Design the inner half of a toy robot's left upper arm. Datum: the ball's centre on the seam, arm hanging; "deep" means towards the torso.

A hub drives the arm through a flat face 14.3 mm deep. Three teeth stand on it at radii 8.9 to 10.3 mm, one to the rear, 0.7 mm high with 55 degree flanks. Its 4.5 mm post ends 6.5 mm above that face in a washer, under which an 11 N spring works at 4.5 mm length. The arm must click over at about 0.2 N m.

A fixed 3 mm rod enters at 6.6 mm radius and sweeps 40 degrees either side of rearwards. A 3 mm lamp sits 7 mm forward. Two 13 mm lenses, 3 mm up, face forward and back; the seam traps their 15 mm flanges, which are 1.2 mm thick, 13.7 mm across flats and start 15.25 mm from the centre.

The elbow's 2 mm pin, 36 mm down, ends 9.1 mm deep; a spring there seats 8 mm deep. The forearm's tongue turns on the pin and reaches 1.9 mm deep. A link with 5.4 mm eyes, lying 4.3 to 7.5 mm deep, joins the fixed rod to a stud 7.2 mm from the pin.

The outer half is a 37.2 mm ball on a 23 mm wide arm at the seam. It has 4.5 mm spigots, 0.8 long, at 2.5 back, 14 up and 4.5 forward, 18.5 down, for 2.3 mm screws. 100,000 a year.

The arm's drive, its overload release and half the elbow all bear on this shell, so its inner faces follow the springs. It is ABS, injection moulded, with a mould that opens towards the torso.

The wall on the hub is 2 mm thick: the post's 6.5 mm less the spring's 4.5. Three grooves in it match the hub's teeth. With 11 N at 9.6 mm radius and 55 degree flanks they let go at 11 × 9.6 × tan 64° = 217 N mm, friction included.

A curved slot 3.6 mm wide lets the rod sweep its 80 degrees with 3 degrees and 0.3 mm to spare at each end. After that it stops the arm.

At the elbow the floor lies 8 mm deep as the spring's seat, and the pin presses into a blind hole there. A tube 7 mm forward of the centre holds the lamp.

The screw heads sink in 5 mm wells that open towards the torso, out of sight. Recesses at the seam take the outer half's spigots.

The model, in CadQuery:

```python
"""Left shoulder inner."""

import math
import cadquery as cq


def polar(origin, radius, angle):
    return origin[0] + radius * math.cos(math.radians(angle)), origin[1] + radius * math.sin(math.radians(angle))


def corner(a, b, opposite):
    """The angle between the sides a and b of a triangle."""
    return math.degrees(math.acos((a * a + b * b - opposite * opposite) / (2 * a * b)))


WALL, DRAFT, BOSS_DRAFT, PIN_DRAFT, RIB = 2, 1.5, 0.9, 0.65, 1.2
SCREW_HOLE_D, LEAD = 2.5, 0.4
BOSS_D, SPIGOT, WELL_D, WELL_TUBE_D, SCREW_SEAT = 4.6, 0.8, 5, 7.4, 2.4
LED_D = 3
SHOULDER, BALL_R, BALL_FLAT = (0, 207), 18.6, 14.3
UPPER_ARM = 36
ARM_R = 11.5
LAMP_Z, LAMP_D, LAMP_SEAT, LAMP_LED_Y = 3, 13, 16.5, 5
SHOULDER_SCREWS = [(-2.5, 14), (4.5, -18.5)]
ARM_CRANK = (-7, 168.3)
PIN_D = 2
ROD_D = 3
PLAY = 0.15
ROD_PRESS = 0.03
SHOULDER_DETENT = (3, 8.9, 10.3, 0.7, 55)
CRANK_R = 9
CONROD_L = 37
ROCKER_R = 14
CRANK_SPAN = math.dist(ARM_CRANK, SHOULDER)
ARM_SWING = corner(CRANK_SPAN, ROCKER_R, CONROD_L + CRANK_R) - corner(CRANK_SPAN, ROCKER_R, CONROD_L - CRANK_R)
LINK_R = 6.6
LINK_Y = -7.5
LINK_T = 3.2
LINK_EYE = 2.7
ELBOW_LEVER = 7.2
ARM_FLOOR = -8
TONGUE_Y = -1.9
ELBOW_PIN_Y = -9.1
POST_D = 4.5
HUB_WIRE = (7, 0)

# Outlines are in (X, Z); depths run from the parting plane towards -Y.


def oblong(u0, u1, v0, v1):
    return [(u0, v0), (u1, v0), (u1, v1), (u0, v1)]


def mitres(outline):
    """For each corner, how it moves when all sides move in by 1, and whether it is convex."""
    points = [cq.Vector(*p[:2]) for p in outline]
    turn = math.copysign(1, sum(a.cross(b).z for a, b in zip(points, points[1:] + points[:1])))
    for before, here, after in zip(points[-1:] + points, points, points[1:] + points[:1]):
        a, b = (here - before).normalized(), (after - here).normalized()
        yield cq.Vector(-a.y - b.y, a.x + b.x) * (turn / (1 + a.dot(b))), math.copysign(1, a.cross(b).z * turn)


def inset(outline, by):
    return [
        (p[0] + m.x * by, p[1] + m.y * by, max(p[2] - convex * by, 0.2) if p[2:] and p[2] else 0)
        for p, (m, convex) in zip(outline, mitres(outline))
    ]


def stripe(path, width):
    """The outline of a band along a line of points."""
    points = [cq.Vector(*p) for p in path]
    ways = [(b - a).normalized() for a, b in zip(points, points[1:])]
    across = [
        cq.Vector(-a.y - b.y, a.x + b.x) * (width / 2 / (1 + a.dot(b)))
        for a, b in zip(ways[:1] + ways, ways + ways[-1:])
    ]
    left = [p + n for p, n in zip(points, across)]
    right = [p - n for p, n in zip(points, across)]
    return [(q.x, q.y) for q in left + right[::-1]]


def ring(workplane, outline):
    """A closed wire of lines and corner arcs; the first corner is sharp."""
    points = [cq.Vector(*p[:2]) for p in outline]
    wire = workplane.moveTo(points[0].x, points[0].y)
    for before, here, after, given in zip(points, points[1:], points[2:] + points[:1], outline[1:]):
        radius = given[2] if given[2:] else 0
        if not radius:
            wire = wire.lineTo(here.x, here.y)
            continue
        a, b = (before - here).normalized(), (after - here).normalized()
        half = math.acos(max(-1, a.dot(b))) / 2
        reach = radius / math.tan(half)
        start, end = here + a * reach, here + b * reach
        middle = here + (a + b).normalized() * (radius / math.sin(half) - radius)
        wire = wire.lineTo(start.x, start.y).threePointArc((middle.x, middle.y), (end.x, end.y))
    return wire.close()


def slab(outline, base, top, draft=DRAFT, at=None):
    """A drafted block from base to top. The outline holds at depth `at` (the base if not given)."""
    lean, at = math.tan(math.radians(draft)), base if at is None else at
    rings = [
        ring(cq.Workplane("XZ", origin=(0, -depth, 0)), inset(outline, lean * (depth - at))).val()
        for depth in (base, top)
    ]
    return cq.Workplane(obj=cq.Solid.makeLoft(rings, True))


def turned(at, profile, way=(0, -1, 0)):
    """A body of revolution about a line in the direction `way`, from a profile of (radius, height)."""
    plane = cq.Plane((at[0], 0, at[1]), (0, 0, -1), cq.Vector(0, 0, -1).cross(cq.Vector(*way)))
    return ring(cq.Workplane(plane), profile).revolve(360, (0, 0, 0), (0, 1, 0))


def peg(at, d, base, top, draft=0):
    """A round boss or core pin of diameter d at its base; a negative draft widens it."""
    tip = d / 2 - abs(top - base) * math.tan(math.radians(draft))
    return turned(at, [(0, base), (d / 2, base), (tip, top), (0, top)])


def pin_hole(at, d, mouth, floor, seat=3):
    """A cored hole that leads a pin into a straight seat of diameter d at its far end."""
    lead = floor - mouth - seat
    return turned(at, [(0, mouth), (d / 2 + lead * math.tan(math.radians(PIN_DRAFT)), mouth),
                       (d / 2, floor - seat), (d / 2, floor), (0, floor)])


def lead_in(at, d, mouth, way, depth=LEAD):
    """The chamfer at the mouth of a hole of diameter d, which runs on from there in the direction `way`."""
    return peg(at, d + 2 * depth + 0.2, mouth - 0.1 * way, mouth + (depth + 0.1) * way, 45)


def rib(path, tip, width=RIB):
    """A rib that comes down from the shell's crown to the depth tip."""
    return slab(stripe(path, width), tip, 45, -BOSS_DRAFT)


def face_grooves(count, inner, outer, height, flank, grow):
    """Radial grooves with sloping flanks in the ball's flat, one of them on -x."""
    half = lambda z: 0.35 + grow + (height - z) / math.tan(math.radians(flank))
    low, high = -0.1, height + 2 * grow
    groove = (
        cq.Workplane("YZ", origin=(5 * grow - inner, -BALL_FLAT, 0))
        .polyline([(low, half(low)), (high, half(high)), (high, -half(high)), (low, -half(low))])
        .close()
        .extrude(inner - outer - 10 * grow)
    )
    return [groove.rotate((0, 0, 0), (0, 1, 0), 360 * k / count) for k in range(count)]


def arc_slot(base, depth, radius=LINK_R, middle=180, span=ARM_SWING + 6, width=ROD_D + 0.6):
    """A curved slot; as given, the room for the fixed rod, which also stops the arm at both ends of its swing."""
    first, last, r = middle - span / 2, middle + span / 2, width / 2
    hub = (0, 0)
    return (
        cq.Workplane("XZ", origin=(0, -base, 0))
        .moveTo(*polar(hub, radius + r, first))
        .threePointArc(polar(hub, radius + r, middle), polar(hub, radius + r, last))
        .threePointArc(polar(polar(hub, radius, last), r, last + 90), polar(hub, radius - r, last))
        .threePointArc(polar(hub, radius - r, middle), polar(hub, radius - r, first))
        .threePointArc(polar(polar(hub, radius, first), r, first - 90), polar(hub, radius + r, first))
        .close()
        .extrude(depth)
    )


def link_cup():
    """With the elbow straight, the link's eye lies in this cup and so in line with the fixed rod"""
    top, clear = 180 - ARM_SWING / 2 - 3, LINK_EYE + RIB / 2 + 0.35
    path = [
        *(polar((0, 0), LINK_R + clear, top + a) for a in (54, 36, 18, 0)),
        *(polar(polar((0, 0), LINK_R, top), clear, top - a) for a in (35, 70, 105, 140)),
    ]
    return rib(path, -LINK_Y - LINK_T - 1.8)


def shoulder_form(wall=0):
    r, flat, base = BALL_R - wall, BALL_FLAT - wall, -1 if wall else 0
    ball = turned((0, 0), [(0, base), (r, base), (r - 0.25, 6.5, 17 - wall), (14.3 - 0.7 * wall, flat), (0, flat)])
    outline = [(-ARM_R, -5), (-ARM_R, -UPPER_ARM - ARM_R, ARM_R - 0.1),
               (ARM_R, -UPPER_ARM - ARM_R, ARM_R - 0.1), (ARM_R, -5)]
    arm = slab(inset(outline, wall), base, WALL - ARM_FLOOR - wall, at=0)
    return ball.union(arm.faces("<Y").edges().fillet(3 - wall))


elbow, hem, eye = (0, -UPPER_ARM), ARM_R + 1 - UPPER_ARM, ELBOW_LEVER + LINK_EYE + 0.25
lamp = (0, LAMP_Z)

skin = shoulder_form()
inner_half = cq.Workplane("XZ").rect(100, 100).extrude(50)
for way in (1, -1):  # with the lenses' bezels
    bezel = turned(lamp, [(0, 11), (12, 11), (8.7, 18.5, 1), (0, 19.1)], (way, 0, 0))
    skin = skin.union(bezel.intersect(inner_half))
for at in SHOULDER_SCREWS:
    skin = skin.cut(peg(at, WELL_D, SCREW_SEAT, 45, -BOSS_DRAFT))
skin = skin.cut(lead_in((0, 0), POST_D + PLAY, BALL_FLAT, -1))
for groove in face_grooves(*SHOULDER_DETENT, 0.03):  # the hub's teeth click into these
    skin = skin.cut(groove)

room = (
    shoulder_form(WALL)
    .intersect(slab(oblong(-13.9, 13.9, -60, 30), -3, 30, draft=0.6, at=0))
    .union(slab(oblong(-13, 13, -UPPER_ARM - 13, hem - 0.7), -1, 0.2 - TONGUE_Y))  # the fork's gap
    .union(
        turned(elbow, [(0, -1), (eye + 0.1, -1), (eye, 0.3 - LINK_Y, 0.5), (0, 0.3 - LINK_Y)])
        .intersect(slab(oblong(-15, -2, -UPPER_ARM - 15, -UPPER_ARM + 15), -2, 12))
    )  # room for the link's eye
)

for x, z in SHOULDER_SCREWS:
    room = room.cut(rib([(x, z), (x * 1.5, z * 1.5) if z > 0 else (ARM_R + 1, z)], -2, 4))
room = room.cut(link_cup())
for at in SHOULDER_SCREWS:
    room = room.cut(peg(at, WELL_TUBE_D, -2, 45, -BOSS_DRAFT))
room = (
    room.cut(peg(elbow, BOSS_D, -ARM_FLOOR - 0.6, 45, -BOSS_DRAFT))
    .cut(peg(HUB_WIRE, LED_D + 2.4, LAMP_LED_Y, 20, -BOSS_DRAFT))
)

lens_flats = cq.Workplane("XZ", origin=(0, 2, 0)).rect(60, 60).extrude(2 + LAMP_D / 2 + 0.4)
for way in (1, -1):
    lens_seat = turned(
        lamp,
        [(0, 13), (LAMP_D / 2 + 0.1, 13), (LAMP_D / 2 + 0.1, LAMP_SEAT - 1.4), (LAMP_D / 2 + 1.2, LAMP_SEAT - 1.35),
         (LAMP_D / 2 + 1.2, LAMP_SEAT + 0.05), (LAMP_D / 2 + 0.1, LAMP_SEAT + 0.1), (LAMP_D / 2 + 0.1, 22), (0, 22)],
        (way, 0, 0),
    )
    room = room.union(lens_seat.intersect(lens_flats))  # flats key the lenses
for at in SHOULDER_SCREWS:
    room = room.union(turned(at, [
        (0, -3), (BOSS_D / 2 + 0.05, -3), (BOSS_D / 2 + 0.05, SPIGOT + 0.1),
        (SCREW_HOLE_D / 2, SPIGOT + 0.1), (SCREW_HOLE_D / 2, SCREW_SEAT + 0.5), (0, SCREW_SEAT + 0.5),
    ]))
room = (
    room.union(peg(elbow, PIN_D - ROD_PRESS, 0, -ELBOW_PIN_Y))
    .union(lead_in(elbow, PIN_D - ROD_PRESS, -ARM_FLOOR - 0.6, 1, 0.3))
    .union(pin_hole(HUB_WIRE, LED_D + 0.1, 3, 16))
    .union(peg((0, 0), POST_D + PLAY, 10, 16))
    .union(arc_slot(10, 6))
)

# A half shell: its skin less the room inside
result = skin.cut(room)
```
